A gearbox shaft needs a pulley for a 25 mm wide HTD 5M belt that must travel 120 mm a turn; 3,000 are needed a year. Measured forwards from the gearbox's mounting face, the 14 mm h6 shaft ends at 35 mm, the belt's middle is at 25 mm, a plate with a 50 mm bore has its front at 10 mm, a 20 mm shoulder begins at 5 mm, and a 5 x 5 x 20 round-ended key, standing 2 mm proud, has its middle at 22 mm; two belt flanges, 1 mm thick with a 30.1 mm bore, must be held at the ends of the teeth. Torque reverses and peaks at 43 N m with 2,250 N of belt pull, in a dusty hall with occasional splashes.

A travel of 120 mm at 5 mm pitch means 24 teeth, 37.06 mm across their tips. The tooth form is constant along the axis, so I saw the blank from extruded 6061-T6 toothed bar and spend no time cutting teeth.

Turning leaves 26 mm of teeth, 0.5 mm more than the belt on each side, and a 30 mm boss at both ends. Each boss is rolled out to 31.6 mm over its flange, which needs no screws.

The keyway is broached right through. At the peak the key presses with 43,000/7/(15 x 2) = 205 MPa, below the alloy's yield of about 275 MPa. Two M4 set screws at 90 degrees, one on the key and one on the shaft, fix the pulley along the shaft. Their holes are centred on tooth lands at mid-width. The pulley is 31 mm long and stops 4.5 mm before the shoulder.

The part in CadQuery (millimetres):

```python
"""Pulley. Both bosses are rolled over the flanges; before that they are plain.

z runs from the pulley's front end, 40.5 mm ahead of the gearbox's mounting face, back towards the gearbox; the key is on +x.
"""

import math
import cadquery as cq

SHAFT_D = 14
LEAD = 0.5  # lead-in chamfer
KEY_W = 5
KEY_HUB_DEPTH = 2.3
PULLEY_L = 31
PULLEY_TEETH = 24
PITCH_D = round(PULLEY_TEETH * 5 / math.pi, 2)
PULLEY_D = PITCH_D - 1.14
GROOVE_W, GROOVE_DEPTH, TOOTH_EDGE = 3.2, 2.2, 0.45
PULLEY_BOSS_D, PULLEY_BOSS_L = 30, 2.5
RIM_D = 42
RIM_T = 1
STAKE_D, STAKE_EDGE, STAKE_FACE_D = 31.6, 0.3, 27.6
SET_SCREW_D = 4
SET_SCREW_ANGLES = (0, 90)

# (diameter, z) points of the turned outside
PULLEY_OUTSIDE = [(PULLEY_BOSS_D, 0), (PULLEY_BOSS_D, PULLEY_BOSS_L), (RIM_D, PULLEY_BOSS_L), (RIM_D, PULLEY_L - PULLEY_BOSS_L),
                  (PULLEY_BOSS_D, PULLEY_L - PULLEY_BOSS_L), (PULLEY_BOSS_D, PULLEY_L)]
PULLEY_INSIDE = [(SHAFT_D + 2 * LEAD, 0), (SHAFT_D, LEAD), (SHAFT_D, PULLEY_L - LEAD), (SHAFT_D + 2 * LEAD, PULLEY_L)]

staked = True

lip = [(STAKE_FACE_D, 0), (STAKE_D, PULLEY_BOSS_L - RIM_T - STAKE_EDGE), (STAKE_D, PULLEY_BOSS_L - RIM_T), (PULLEY_BOSS_D, PULLEY_BOSS_L - RIM_T)]
outside = [*lip, *PULLEY_OUTSIDE[1:-1], *[(d, PULLEY_L - z) for d, z in reversed(lip)]] if staked else PULLEY_OUTSIDE

turned = (
    cq.Workplane("XZ")
    .polyline([(d / 2, z) for d, z in [*outside, *reversed(PULLEY_INSIDE)]])
    .close()
    .revolve(360, (0, 0, 0), (0, 1, 0))
)


def is_tooth_edge(edge):
    """The edges where a groove meets the outside diameter, not the seam on +x."""
    c = edge.Center()
    return math.hypot(c.x, c.y) > PULLEY_D / 2 - 0.01 and abs(c.y) > 0.01


pulley = (
    cq.Workplane("XY")
    .circle(PULLEY_D / 2)
    .extrude(PULLEY_L)
    .polarArray(PULLEY_D / 2, 180 / PULLEY_TEETH, 360, PULLEY_TEETH)
    .slot2D(2 * GROOVE_DEPTH, GROOVE_W)
    .cutBlind(PULLEY_L)
    .edges("|Z")
    .filter(is_tooth_edge)
    .fillet(TOOTH_EDGE)
    .intersect(turned)
)

keyway = cq.Workplane("XY").box(SHAFT_D / 2 + KEY_HUB_DEPTH, KEY_W, PULLEY_L, centered=(False, True, False))
pulley = pulley.cut(keyway)

set_screw = cq.Workplane("YZ", origin=(0, 0, PULLEY_L / 2)).circle(SET_SCREW_D / 2).extrude(RIM_D / 2)
for angle in SET_SCREW_ANGLES:
    pulley = pulley.cut(set_screw.rotate((0, 0, 0), (0, 0, 1), angle))

result = pulley
```
